At the front of a boom, two equal plates carry a tilting head and the cylinder that tilts it. Design the plate. Positions are from the head's pivot, back along the boom and up.

- Pivots for head and levers: 40 mm steel tubes across both plates, at (0, 0) and (132, 2), welded in.
- Boom: 80 mm square tube between the plates, its axis 15 mm up, starting 157 mm back. A collar round it has its front face 267 mm back. Plates are welded to both.
- Behind that face, other collars rise to 87 mm and must pass underneath.
- Cylinder: journals of 25 mm at (482, 225), fixed to its barrel, so it goes in after the plates are welded. Each journal runs in a bolted cap with a 38 mm spigot and four M8 screws on a 60 mm circle.
- The cylinder loads each plate with up to 30 kN. The working load is a forward pull.

The cylinder's seat lies far behind and above the place where the plate can be welded, so the plate grows a horn that reaches back over the collars. It clears them by more than 50 mm.

The horn's root is its weak section. It is about 94 mm deep, and the cylinder's line passes up to 108 mm from its middle. In 10 mm plate, 30 kN gives 220 MPa of bending and 32 MPa of direct stress, together about 250 MPa. S355 carries that. But the pull stretches the inside corner at the root, where the horn's underside meets the line of the collar's face, with about 190 MPa. A crack would start there if the corner were sharp, so it has a radius of 20 mm.

The journals can't be threaded in from the side. A slot 25.5 mm wide therefore runs from the seat out through the edge. It opens upward and to the rear, away from the pull, and the cap's spigot then fills the seat.

A push is harder on the seat. The 30 kN then bear on the lip below and behind it. If that were only 29 mm deep, they would pass 33.5 mm from its middle and give, even reckoned as a straight beam, about 720 MPa of bending and 100 MPa of direct stress, far more than S355 carries. The cap's screws hold by friction and take only a small part of this. The lip is therefore 60 mm deep. As a straight beam it has 245 MPa and 50 MPa. The seat's tight curve raises the bending at its edge to about 430 MPa, together about 480 MPa, so the edge yields a little at the first full push. The lip as a whole holds: with all of its section at 355 MPa, even across a screw hole, 32.5 mm are in tension and 19.5 mm in compression, and the difference carries 13 x 10 x 355 = 46 kN. The lip still clears the collars by 59 mm.

The plate is laser-cut, with the seat left 1 mm small. After welding, both seats are reamed in line, so the cylinder doesn't bind.

CAD program (CadQuery, mm):

```python
"""Nose plate. x runs back along the boom and y up, from the boom's own rear pivot: the head's pivot is at (-1147, 90)."""

import math
import cadquery as cq

WELD_GAP = 0.15
COLLARS_X = (-770, -830, -880)
BOSS_D = 40
NOSE_T, TILT_PIN, LEVER_PIN, TRUNNION = 10, (-1147, 90), (-1015, 92), (-665, 315)
TRUNNION_D = 80
TRUNNION_SEAT = 38
TRUNNION_SLOT = 25.5
SLOT_ANGLE = 60
TRUNNION_SCREWS = [(30, SLOT_ANGLE + 45 + 90 * k) for k in range(4)]  # radius, angle


def sin(angle):
    return math.sin(math.radians(angle))


def cos(angle):
    return math.cos(math.radians(angle))


def polar(length, angle):
    return length * cos(angle), length * sin(angle)


def belt(*circles):
    """The outline of a belt laid anticlockwise round (x, y, radius) circles; a negative radius is a hollow."""
    ways = []
    for (x0, y0, r0), (x1, y1, r1) in zip(circles, circles[1:] + circles[:1]):
        ways.append(math.degrees(math.atan2(y1 - y0, x1 - x0) - math.asin((r1 - r0) / math.hypot(x1 - x0, y1 - y0))) - 90)
    outline = cq.Workplane("XY")
    for k, (x, y, r) in enumerate(circles):
        turn = (ways[k] - ways[k - 1]) % 360 - (360 if r < 0 else 0)
        start, middle, end = [
            (x + dx, y + dy) for dx, dy in (polar(r, ways[k - 1] + turn * part) for part in (0, 0.5, 1))
        ]
        outline = outline.lineTo(*start) if k else outline.moveTo(*start)
        if r:
            outline = outline.threePointArc(middle, end)
    return outline.close()


seat = TRUNNION_SEAT

# the cylinder's journal comes in here
slot = (
    cq.Workplane("XY")
    .box(TRUNNION_D, TRUNNION_SLOT, NOSE_T, centered=(False, True, False))
    .rotate((0, 0, 0), (0, 0, 1), SLOT_ANGLE)
    .translate((*TRUNNION, 0))
)

# A hollow of 20 rounds the horn's root; 79 round the seat's middle leaves a lip 60 deep
plate = (
    belt((COLLARS_X[2], 52, 0), (COLLARS_X[2] + 20, 197, -20), (-740, 200, -55), (*TRUNNION, 79), (-1130, 177, 28), (*TILT_PIN, 38))
    .extrude(NOSE_T)
    .pushPoints([TILT_PIN, LEVER_PIN])
    .circle(BOSS_D / 2 + WELD_GAP)
    .extrude(NOSE_T, combine="cut")
    .center(*TRUNNION)
    .circle(seat / 2)
    .extrude(NOSE_T, combine="cut")
    .pushPoints([polar(*screw) for screw in TRUNNION_SCREWS])
    .circle(4)
    .extrude(NOSE_T, combine="cut")
    .cut(slot)
)

result = plate
```
